Cover the top of an aeroplane's stabilizer, an open frame 5 mm thick with a span of 558 mm. Its rear edge is straight, its tips are 150 mm long, and its leading edges meet on the centre line 271 mm ahead of the rear edge. The underside is already covered with film. Cloth hinge tapes lie along the rear edge, flush with the frame's top, and their front 14 mm should be held down. A servo arm comes up through the surface 36 mm right of centre. Its shaft is 47.5 mm ahead of the rear edge and 6.4 mm below the surface, and the arm reaches 14.2 mm from it and is 2 mm thick. The air must not lift the front edges. Three a year.

The frame is flat, so one laser-cut sheet of iron-on polyester, 0.025 mm thick, covers it without a seam. It runs to the rear edge, over the front laps of the hinge tapes, and is ironed on after them.

Air would catch a cut edge at the front, so the leading edges and tips have hems. Each goes down the 5 mm edge of the frame and 3 mm back over the film underneath. The four hems stop 3 mm short of the corners, where they would otherwise pile up.

At the surface the arm can sweep about 25 mm fore and aft. The slot for it is 32 x 6 mm, which leaves 3 mm at each end and 2 mm at each side.

The model, in build123d:

```python
"""Stabilizer top film, hemmed round the leading edges and tips. It lies outside down: from the middle of the rear edge, X runs to the left, Y forward and Z down."""

import math
from collections import namedtuple
from build123d import *

FILM = 0.025  # iron-on polyester of the light grade, 35 g/m2, drawn taut and without wrinkles
PLY = 1.5
FRAME = 5
FLAP = 1.5  # control surfaces of cedar, as heavy as 4 mm balsa
PLAY, LEAD_IN = 0.16, 0.5  # of a tab in its slot, and its chamfer
HEM = 3  # of the tail's film, turned round an edge and onto the far face
TOP_SLOPES = (90, 72, 55, 40, 28, 19, 12, 7, 3, -1, -5, -9, -13, -17, -23)
BELLY = 33  # over the floor, on the keels and their skids
TAIL_EDGE = 2  # thickness of the trailing edges
WING_TAIL = (662, 79)
Section = namedtuple("Section", "y nose tail keel top low kick")
SIDE = Section(92, (0, 118), (726, 86), BELLY, (9, 21, 15, 16, 25, 34, 47, 47, 47, 58, 78, 82, 65), (20, 28, 24, 18, 14, 18), 24)
ROOT = Section(165, (268, 110), WING_TAIL, 75, (3, 6, 9, 11, 14, 16, 19, 22, 23, 26, 24, 52, 44), (3, 3, 3, 5, 10, 36), 14)
INSIDE = SIDE.y - PLY  # half the width between the sides
HINGE_AHEAD = 0.5
RUDDER_POSE, ELEVATOR_POSE = 18, -5
AILERON_THROW, RUDDER_THROW, ELEVATOR_THROW = 15, 25, 20  # each way
HINGE_STRIP = (14, 0.8)  # cedar on the stabilizer's rear spar: the tapes stick on top of it and of the elevator, and the top film covers their front laps
AILERON_HORN_Y, RUDDER_HORN_AT, ELEVATOR_HORN_Y = 417, 161, 36
AILERON_HORN_BACK, RUDDER_HORN_BACK, ELEVATOR_HORN_BACK = 28.5, 29, 22  # behind the hinge
HORN_HEIGHT, HORN_RAKE, HORN_THICK, HORN_TONGUE = 20, 12, 2, 7
DOUBLER = (26, 14)  # behind each horn, across the cedar's grain
HORN_BASE, HORN_ROOT, HORN_BLADE, HORN_HOLE = (11, 7, 1), (8, 4.6), 7, 1.7  # foot; length and thickness above it; height of the thin end; hole
SERVO = (23, 12, 23)  # micro servo case: length, width, height
SERVO_UNDER = 17
ARM_PLANE = 13
ARM = 12
MOUNT_X, MOUNT_DEPTH, MOUNT_BAR, MOUNT_EAR = (-13, 24), 6, 1.5, (4.8, 2)
SERVO_PLAY = 0.25
AILERON_SERVO_AHEAD, RUDDER_SERVO_AHEAD, ELEVATOR_SERVO_AHEAD = 88, 42, 48  # shafts, from the hinge
ARM_SLIT = (32, 6)  # in the tail's film
SERVO_SUNK = 6.4  # a tail servo's shaft under the film
AILERON_ROD, TAIL_ROD = 102, 58  # from pin to pin
FIN_RAKE, FIN_FOOT = 52, (782, 79)  # the rudder's hinge line
STAB_Z = 328
FIN_EDGE = ((596, 143), (660, 153), (690, 161), (858, 316), (906, STAB_Z))
FIN_Y = INSIDE - FRAME / 2
STAB_APEX, STAB_TIP_X, STAB_TAIL, STAB_HALF = 862, 983, 1133, 279
REAR_SPAR = 4


def way(degrees):
    return Vector(math.cos(math.radians(degrees)), math.sin(math.radians(degrees)))


def oblong(x0, x1, y0, y1):
    return Face(Wire.make_polygon(box_points(min(x0, x1), max(x0, x1), min(y0, y1), max(y0, y1))))


def box_points(x0, x1, y0, y1):
    return [(x0, y0), (x1, y0), (x1, y1), (x0, y1)]


def stadium(x, y, length, width, angle=0):
    return Pos(x, y) * Rot(0, 0, angle) * Face(Wire(SlotOverall(length, width, mode=Mode.PRIVATE).edges()))


EAR_HOLES = (MOUNT_X[0] - MOUNT_EAR[0] / 2, MOUNT_X[1] + MOUNT_EAR[0] / 2)
POST_FOOT, MOUNT_FOOT = SERVO_SUNK - FILM - FRAME, -SERVO[1] / 2 - SERVO_PLAY - MOUNT_BAR  # from the servo's shaft


class Control:
    """A surface with its horn, pushrod and servo. Its plane stands on the hinge line at the horn: X aft, Y toward the horn."""

    def __init__(self, plane, horn, servo, rod, hand, pose, throw):
        self.plane, self.horn, self.servo, self.rod, self.hand, self.pose, self.throw = plane, horn, Vector(servo), rod, hand, pose, throw
        self.hole, self.pin = self.links(pose)

    def links(self, angle):
        """The horn's hole and the servo arm's, with the surface at that angle."""
        hole = Vector(self.horn - HORN_RAKE, HORN_HEIGHT).rotate(Axis.Z, angle)
        reach = hole - self.servo
        opening = math.acos((ARM**2 + reach.length**2 - self.rod**2) / (2 * ARM * reach.length))
        return hole, self.servo + reach.normalized().rotate(Axis.Z, math.degrees(opening)) * ARM

    def ratios(self):
        """Degrees of the servo to one of the surface, over the whole throw."""
        return [hole.cross(hole - pin).Z / (pin - self.servo).cross(hole - pin).Z for hole, pin in map(self.links, range(-self.throw, self.throw + 1))]

    def part(self, at, toward):
        return Location(self.plane) * Pos(at) * Rot(0, 0, math.degrees(math.atan2(toward.Y, toward.X))) * Rot(90 - 90 * self.hand, 0, 0)

    def case(self):
        return self.part(self.servo, Vector(-1, 0)) * Pos(0, 0, -ARM_PLANE)

    def mount(self):
        return self.case() * (Pos(0, 0, -MOUNT_DEPTH) if self.hand < 0 else Rot(180, 0, 0))

    def posts(self):
        """On a tail frame's face, under the mount's ears."""
        return [self.mount() * Pos(x, POST_FOOT, MOUNT_DEPTH / 2) * Rot(90, 0, 0) for x in EAR_HOLES]

    def arm(self):
        return self.part(self.servo, self.pin - self.servo) * Pos(0, 0, -ARM_PLANE)

    def pushrod(self):
        return self.part(self.pin, self.hole - self.pin)

    def clevises(self):
        """On the servo's arm, and on the horn."""
        return [self.pushrod(), self.part(self.hole, self.pin - self.hole)]

    def surface(self):
        return Location(self.plane) * Rot(0, 0, self.pose)

    def tube(self, diameter, along=0):
        """On the surface's hidden face, against the horn's doubler."""
        return self.surface() * Pos(self.horn - (DOUBLER[0] + diameter) / 2, -FLAP - diameter / 2, along)

    def world(self, point):
        return list(self.plane.from_local_coords(Vector(point)))

    def on_case(self, x, y, z):
        return (self.case() * Pos(x, y * -self.hand, z)).position


AILERON_HINGE = Vector(WING_TAIL) + Vector(0, TAIL_EDGE / 2) + way(TOP_SLOPES[-1]) * (HINGE_AHEAD / way(TOP_SLOPES[-1]).X)
ELEVATOR_HINGE = Vector(STAB_TAIL + HINGE_AHEAD, STAB_Z + REAR_SPAR + HINGE_STRIP[1])
AILERON_SERVO_AT = (-AILERON_SERVO_AHEAD, ROOT.keel - MOUNT_FOOT - AILERON_HINGE.Y)
STAB_TOP = STAB_Z + FRAME + FILM


def fin_plane(side):
    """On a fin's left face at the foot of its hinge: X up the hinge, Y aft, Z to the right."""
    return Plane((FIN_FOOT[0], side * FIN_Y - FRAME / 2 - FILM, FIN_FOOT[1]), x_dir=(way(FIN_RAKE).X, 0, way(FIN_RAKE).Y), z_dir=(0, 1, 0))


def span_plane(hinge, y):
    return Plane((hinge.X, y, hinge.Y), x_dir=(1, 0, 0), z_dir=(0, -1, 0))


def rudder_plane(side):
    fin = fin_plane(side)
    return Plane(fin.from_local_coords((RUDDER_HORN_AT, 0, 0)), x_dir=fin.y_dir, z_dir=-fin.x_dir)


SIDES = {"Left": -1, "Right": 1}
CONTROLS = {
    **{f"{name.lower()} aileron": Control(span_plane(AILERON_HINGE, s * AILERON_HORN_Y), AILERON_HORN_BACK, AILERON_SERVO_AT, AILERON_ROD, -s, 0, AILERON_THROW) for name, s in SIDES.items()},
    **{f"{name.lower()} rudder": Control(rudder_plane(s), RUDDER_HORN_BACK, (-RUDDER_SERVO_AHEAD, -SERVO_SUNK), TAIL_ROD, -1, RUDDER_POSE, RUDDER_THROW) for name, s in SIDES.items()},
    "elevator": Control(span_plane(ELEVATOR_HINGE, ELEVATOR_HORN_Y), ELEVATOR_HORN_BACK, (-ELEVATOR_SERVO_AHEAD, STAB_TOP - SERVO_SUNK - ELEVATOR_HINGE.Y),
                        TAIL_ROD, -1, ELEVATOR_POSE, ELEVATOR_THROW),
}
AILERON, RUDDER, ELEVATOR = (CONTROLS[name] for name in ("right aileron", "right rudder", "elevator"))


def servo_bay(control, grow=0):
    """A tail servo's cut-out, as (aft of the hinge, along it from the horn)."""
    return (control.servo.X - MOUNT_X[1] - PLAY / 2 - grow, control.servo.X - MOUNT_X[0] + PLAY / 2 + grow, -ARM_PLANE - SERVO_UNDER - 1, 4)


def make_horn():
    root, thick = HORN_ROOT
    with BuildPart() as horn:
        with BuildSketch():
            with Locations((-HORN_RAKE, HORN_HEIGHT)):
                Circle(2.3)
            Polygon((-root / 2, 0), (root / 2, 0), (1.8 - HORN_RAKE, HORN_HEIGHT + 1.3), (-2 - HORN_RAKE, HORN_HEIGHT - 1), align=None)
            with Locations((-HORN_RAKE, HORN_HEIGHT)):
                Circle(HORN_HOLE / 2, mode=Mode.SUBTRACT)
        extrude(amount=thick / 2, both=True)
        with BuildSketch(Plane.YZ):
            Polygon((0, thick / 2), (HORN_HEIGHT - HORN_BLADE, HORN_THICK / 2), (2 * HORN_HEIGHT, HORN_THICK / 2), (2 * HORN_HEIGHT, thick), (0, thick), align=None)
            mirror(about=Plane.XZ)
        extrude(amount=HORN_HEIGHT, both=True, mode=Mode.SUBTRACT)
        with BuildSketch(Plane.ZX):
            SlotOverall(*HORN_BASE[:2], rotation=90)
        extrude(amount=HORN_BASE[2])
        Box(HORN_TONGUE, FLAP + PLY, HORN_THICK, align=(Align.CENTER, Align.MAX, Align.CENTER))
        chamfer(horn.faces().sort_by(Axis.Y)[0].edges().filter_by(Axis.Z), LEAD_IN)
    return horn.part


def hem(p, q):
    """A flap of film along the edge from p to q, which has the frame on its right: up the frame's edge, and back onto its far face."""
    run, far = Vector(q) - Vector(p), FRAME + 2 * FILM
    with BuildPart(mode=Mode.PRIVATE) as flap:
        with BuildSketch(Plane(Vector(p) + run.normalized() * HEM, x_dir=(-run.Y, run.X, 0), z_dir=run)):
            Polygon((0, 0), (FILM, 0), (FILM, far + FILM), (-HEM, far + FILM), (-HEM, far), (0, far), align=None)
        extrude(amount=run.length - 2 * HEM)
    return flap.part


STAB_SPAR = STAB_TAIL - STAB_TIP_X  # the main spar's front face
STAB_OUTLINE = [(-STAB_HALF, 0), (STAB_HALF, 0), (STAB_HALF, STAB_SPAR), (0, STAB_TAIL - STAB_APEX), (-STAB_HALF, STAB_SPAR)]
STAB_HEMS = list(zip(STAB_OUTLINE[2:] + STAB_OUTLINE[:1], STAB_OUTLINE[1:]))
MORTISE = FRAME + PLAY


def stab_bay(grow=0):
    aft, fore, left, right = servo_bay(ELEVATOR, grow)
    return ELEVATOR_HORN_Y + left, ELEVATOR_HORN_Y + right, -fore - HINGE_AHEAD, -aft - HINGE_AHEAD


horn = make_horn()
top = True

with BuildPart() as film:
    with BuildSketch():
        Polygon(*STAB_OUTLINE, align=None)
        if top:  # for the servo's arm
            add(stadium(-ELEVATOR_HORN_Y, -ELEVATOR.servo.X - HINGE_AHEAD, *ARM_SLIT, 90), mode=Mode.SUBTRACT)
        else:  # for the servo's case and the fins, each with wood under its edges
            add(oblong(*stab_bay(MOUNT_EAR[0])), mode=Mode.SUBTRACT)
            add([oblong(s * FIN_Y - MORTISE / 2, s * FIN_Y + MORTISE / 2, 0, STAB_TAIL - FIN_EDGE[4][0] + 0.5) for s in (-1, 1)], mode=Mode.SUBTRACT)
    extrude(amount=FILM)
    if top:
        add([hem(p, q) for p, q in STAB_HEMS])

result = film.part
```
